A stainless tube, 2.5 mm thick, rises through a cast brass tree trunk and turns a small bird by 45° to each side. This part is the tube's upper bearing; the lower one is about 90 mm further down. Taking the top of the trunk as zero, it goes into a drilled hole 4 mm wide and 3 mm deep, below which the trunk is bored 3.2 mm. The trunk's top is 6.4 mm across, and the bird's underside turns 0.9 mm above it. The side load stays below 0.1 N, but the part is in plain view on a gilt tree and can't be oiled freely. The shop needs twelve a year.

With so little load, the bearing only has to be free and keep the tube central. It is turned from brass and reamed 2.6 mm, which leaves 0.1 mm of play. That lets the tube turn without much oil, and forgives a slight tilt between two bearings 90 mm apart.

The shank is 3.95 mm thick and 3 mm long, so it fills the hole and leaves a thin gap for solder. A flange 5.6 mm across and 0.4 mm high rests on the trunk. It sets the depth, hides the edge of the drilled hole, and stays within the trunk's top. There is 0.5 mm left below the bird.

The part in CadQuery (millimetres):

```python
"""Trunk bush."""

import cadquery as cq

LOOSE = 0.1
GAP = 0.05
STEM_D = 2.5
BUSH_D = 4
BUSH_L = 3

# Every leading edge is chamfered.
flange = cq.Workplane("XY").circle(5.6 / 2).extrude(0.4).edges("%CIRCLE").chamfer(0.07)

result = (
    cq.Workplane("XY")
    .circle((BUSH_D - GAP) / 2)
    .extrude(-BUSH_L)
    .faces("<Z")
    .edges()
    .chamfer(0.17)
    .union(flange)
    .faces(">Z")
    .workplane(origin=(0, 0, 0))
    .hole(STEM_D + LOOSE)
)
```
